Some car bodies rest on the dolly at a locating hole, 10 mm across, instead of on a seam. Design the body that carries the locating pin.

Datum: the carriage's flat top. The body drops over a spigot 47.2 mm across and 45 mm high, with 0.5 to 1.2 mm of play, and stands on the carriage. A bought hardened dowel pin, 8 m6 x 50 mm, must stand 32 mm above its top. A bent pin has to be replaceable in the workshop. The underbody round the hole brings 9.81 kN straight down.

A clamp screw 320 mm away rises 60 mm above the datum, and the underbody should clear it. When not in use, the adapter is kept over a tube 40 mm across and 35 mm high. Make 2,000 a year.

Nothing is welded to this part, so it can be free-cutting steel, 11SMnPb30, turned from a 55 mm billet and zinc plated.

The height is 65 mm, which puts the shoulder 5 mm above the clamp screw. That is little, but it keeps the car low. A socket of 48 mm bore and 47 mm depth gives 0.8 mm of play and stays 2 mm clear of the spigot's top, so the foot carries the weight. The same socket covers the stowage tube.

Above it, 18 mm of solid steel holds the pin, just the length left when 32 mm stands out. The hole is reamed to 7.98 mm for a press fit and goes right through, so a damaged pin can be driven out from the socket.

The top edge has a 2 mm chamfer. The shoulder left round the car's 10 mm hole has about 1,960 mm², so it presses on the underbody with 5 MPa.

The model, in OpenSCAD:

```openscad
// Pin adapter.

$fn = 96;

eps = 0.01;

SOCKET_D = 48;  // bored from the foot
SOCKET_H = 47;
SOCKET_LEAD = 1;
ADAPTER_D = 55;
ADAPTER_H = 65;
ADAPTER_EDGE = 2;
TIP_D = 8;
TIP_HOLE = TIP_D - 0.02;  // reamed, for a press fit

// The bore that goes over a spigot, with its lead-in.
module socket() {
    rotate_extrude()
        polygon([
            [0, -eps],
            [SOCKET_D / 2 + SOCKET_LEAD + eps, -eps],
            [SOCKET_D / 2, SOCKET_LEAD],
            [SOCKET_D / 2, SOCKET_H],
            [0, SOCKET_H]
        ]);
}

module adapter() {
    difference() {
        rotate_extrude()
            polygon([
                [0, 0],
                [ADAPTER_D / 2, 0],
                [ADAPTER_D / 2, ADAPTER_H - ADAPTER_EDGE],
                [ADAPTER_D / 2 - ADAPTER_EDGE, ADAPTER_H],
                [0, ADAPTER_H]
            ]);
        socket();
        translate([0, 0, SOCKET_H - eps])
            cylinder(d = TIP_HOLE, h = ADAPTER_H - SOCKET_H + 2 * eps);
    }
}

adapter();
```
